On top of a valve actuator a two-coloured knob shows which way the valve's bore points. This part is its dark centre. It turns with the shaft and carries two yellow wings. Heights are from its lower edge, 4 mm above the actuator's top face.

- Shaft: 12 mm with flats 8 mm apart from height 1 up, nickel included, ending at height 16, with an M6 thread.
- An M6 bolt with a 12 mm washer clamps the part; the washer lies at height 20.4.
- Wings: joint faces 12.65 mm either side of the axis, leaning in by 1°. Each has a dovetail tongue from height 14 up, 10 mm wide at 12.4 mm from the axis and 12 mm wide at 7.6 mm. A 7 mm wide lip, 1.4 mm thick, reaches on to 4.4 mm, under the washer.
- Accessory screws stand 40 mm from the axis along the body.
- Outdoors, −20 to +80 °C; 10,000 a year.

Colour, a light clamp load and sunlight matter here. The part is moulded in black ABS, with no painting. Sunlight makes plain ABS brittle, so the grade must be one stabilised for outdoor use with carbon black. Its outside is a drafted oval, 29.6 mm wide and 24.2 mm high, cut off 12.4 mm either side of the axis, which leaves 0.25 mm to the wings' joint faces.

A socket over shaft and flats makes it turn with the valve, and a flared mouth leads the shaft in. The play is 0.2 mm at the shaft's end and grows with the mould's draft to about 0.5 mm above the flare. The socket ends at height 16, so 4.4 mm of solid plastic lies between the shaft's end and the washer. The bolt clamps through that.

Two dovetail notches take the wings' tongues from above, with 0.125 mm of play. The washer sits in a 14 mm recess and covers the wings' lips, so one bolt holds all three pieces.

The inside is hollowed to walls of about 1.8 mm, which avoids sink marks on the outside and saves material. The 4.4 mm block under the washer can still sink a little, where the washer hides it. A fine V-groove runs up both sides and over the top as a pointer line; at each rounded rim it breaks off for about 0.6 mm.

CAD program (build123d, mm):

```python
"""Indicator core."""

from math import radians, tan
from build123d import *

BODY_HEIGHT = 57
PLATING = 0.05  # the nickel adds nearly this to a diameter
SHAFT = 12 - PLATING
SHAFT_TOP = BODY_HEIGHT + 20  # shaft end VDI/VDE 3845: 12 across, flats 8, slot 4 x 4, M6 x 12
FLATS = 8 - PLATING
POCKET_DRAFT = 3
RETAINER_DRAFT = 0.6
INDICATOR_Z = 61
CORE_OVAL, WING_OVAL = (14.8, 24), (13.8, 25.3)  # half axes at the skirt
OVAL_DRAFT = 2.5
CORE_HEIGHT, WING_HEIGHT = 24.2, 24.5
CORE_RIM = 2
JOINT_Y = 12.4  # where wing and core meet
JOINT_DRAFT = 1
JOINT_PLAY = 0.25
SEAM = 0.6
SHELL = 1.8
RECESS, RECESS_FLOOR = 14, 20.4
DOVETAIL = (12, 10)  # width at its inner end and at the joint
DOVETAIL_Y, DOVETAIL_FLOOR = 7.6, 14  # its inner end from the axis, and the height of its underside
LEDGE = (7, 4.4, 1.4)  # width, inner end and thickness of the lip under the washer
HUB_Z = 1.5
HUB_PLAY = 0.25  # at the socket's top, over the shaft and its flats before their nickel
BOLT_HOLE = 6.4
POINTER = 0.7  # the line across the core
ON_FLOOR = (Align.CENTER, Align.CENTER, Align.MIN)


def slope(angle):
    return tan(radians(angle))


def oval(size, height, rim=0, inset=0):
    """The indicator's drafted oval, or with an inset the room inside it: a round cap, drawn out along y."""
    across, along, top = size[0] - inset, size[1] - inset, height - inset
    with BuildPart() as solid:
        Cone(across, across - top * slope(OVAL_DRAFT), top, align=ON_FLOOR, rotation=(0, 0, -90))
        if rim:
            fillet(solid.faces().sort_by(Axis.Z)[-1].edges(), rim)
        scale(by=(1, along / across, 1), about=(0, 0, 0))
    return solid.part


def beyond_joint(shift=0, lean=JOINT_DRAFT):
    """All that lies on the wing's side of the leaning joint face, moved out by shift."""
    top, far = 2 * WING_HEIGHT, 2 * WING_OVAL[1]
    with BuildPart() as side:
        with BuildSketch(Plane.YZ):
            Polygon((JOINT_Y + shift + slope(lean), -1), (far, -1), (far, top), (JOINT_Y + shift - top * slope(lean), top), align=None)
        extrude(amount=far, both=True)
    return side.part


def dovetail(play=0):
    """The wing's tongue with its lip, or with play the notch for it in the core."""
    inner, outer, start, lip = DOVETAIL[0] / 2 + play, DOVETAIL[1] / 2 + play, DOVETAIL_Y - play, LEDGE[0] / 2 + play
    with BuildPart() as tongue:
        with BuildSketch(Plane.XY.offset(DOVETAIL_FLOOR)):
            Polygon((-inner, start), (inner, start), (outer, JOINT_Y), (-outer, JOINT_Y), align=None)
        extrude(amount=WING_HEIGHT - DOVETAIL_FLOOR, taper=-JOINT_DRAFT)
        with BuildSketch(Plane.XY.offset(RECESS_FLOOR - LEDGE[2])):
            Polygon((-lip, LEDGE[1] - play), (lip, LEDGE[1] - play), (inner - 0.5, start), (0.5 - inner, start), align=None)
        extrude(amount=WING_HEIGHT - RECESS_FLOOR + LEDGE[2], taper=-JOINT_DRAFT)
    return tongue.part


def screw_recess():
    with BuildPart() as recess:
        with Locations((0, 0, RECESS_FLOOR)):
            Cone(RECESS / 2, RECESS / 2 + 5 * slope(POCKET_DRAFT), 5, align=ON_FLOOR)
    return recess.part


def core_hollow():
    """What the mould's core leaves open inside the indicator: the socket for the shaft, and a ring round it that parts into two lobes beside the notches."""
    room, wing_side = oval(CORE_OVAL, CORE_HEIGHT, inset=SHELL), beyond_joint(-SHELL)
    seat = SHAFT_TOP - INDICATOR_Z
    spine = DOVETAIL[0] / 2 + SHELL
    with BuildPart() as hollow:
        add(room)
        with PolarLocations(0, 2):
            add(wing_side, mode=Mode.SUBTRACT)
        with BuildSketch(Plane.XY.offset(HUB_Z)):
            RectangleRounded(FLATS + 2 * SHELL, SHAFT + 2 * SHELL, 3)
        extrude(amount=CORE_HEIGHT, taper=-JOINT_DRAFT, mode=Mode.SUBTRACT)
        with BuildSketch(Plane.XY.offset(DOVETAIL_FLOOR - SHELL)):
            with GridLocations(0, 2 * (DOVETAIL_Y - SHELL + JOINT_Y / 2), 1, 2):
                Rectangle(2 * spine, JOINT_Y)
        extrude(amount=CORE_HEIGHT, taper=-JOINT_DRAFT, mode=Mode.SUBTRACT)
        with Locations((0, 0, RECESS_FLOOR - SHELL)):
            Cone(RECESS / 2 + SHELL, RECESS / 2 + SHELL + 5 * slope(POCKET_DRAFT), 5, align=ON_FLOOR, mode=Mode.SUBTRACT)
        with BuildSketch(Plane.XY.offset(seat)):
            Circle((SHAFT + HUB_PLAY) / 2)
            Rectangle(FLATS + HUB_PLAY, 2 * SHAFT, mode=Mode.INTERSECT)
        extrude(amount=-seat, taper=-RETAINER_DRAFT)
        with BuildSketch(Plane.XY.offset(HUB_Z + 1.5)):  # lead-in
            Circle((SHAFT + HUB_PLAY) / 2)
            Rectangle(FLATS + HUB_PLAY, 2 * SHAFT, mode=Mode.INTERSECT)
        extrude(amount=-1.5, taper=-20)
    return hollow.part


def core_outside():
    """The indicator's core as the mould's cavity forms it."""
    outside, wing_side, tongue, recess = oval(CORE_OVAL, CORE_HEIGHT, CORE_RIM), beyond_joint(), dovetail(JOINT_PLAY / 2), screw_recess()
    with BuildPart() as core:
        add(outside)
        with PolarLocations(0, 2):
            add(wing_side, mode=Mode.SUBTRACT)
        fillet([e for f in core.faces().sort_by(Axis.Y)[:: len(core.faces()) - 1] for e in f.edges() if e.center().Z > 1], SEAM)
        # The pointer line, up each side and over the top
        flank = CORE_OVAL[0] - POINTER / 2
        for side in (1, -1):
            with BuildSketch(Plane.XY.offset(-1)):
                Polygon(*[(side * (flank + dx), dy) for dx, dy in ((0, 0), (POINTER, -POINTER), (POINTER, POINTER))], align=None)
            extrude(amount=CORE_HEIGHT + 2, dir=(-side * slope(OVAL_DRAFT), 0, 1), mode=Mode.SUBTRACT)
        with BuildSketch(Plane.YZ):
            Polygon((0, CORE_HEIGHT - POINTER / 2), (POINTER, CORE_HEIGHT + POINTER / 2), (-POINTER, CORE_HEIGHT + POINTER / 2), align=None)
        extrude(amount=CORE_OVAL[0], both=True, mode=Mode.SUBTRACT)
        with PolarLocations(0, 2):
            add(tongue, mode=Mode.SUBTRACT)
        add(recess, mode=Mode.SUBTRACT)
        with Locations((0, 0, SHAFT_TOP - INDICATOR_Z)):
            Cone(BOLT_HOLE / 2, BOLT_HOLE / 2 + 0.1, RECESS_FLOOR + INDICATOR_Z - SHAFT_TOP, align=ON_FLOOR, mode=Mode.SUBTRACT)
    return core.part


outside = core_outside()
hollow = core_hollow()

with BuildPart() as shell:
    add(outside)
    add(hollow, mode=Mode.SUBTRACT)

result = shell.part
```
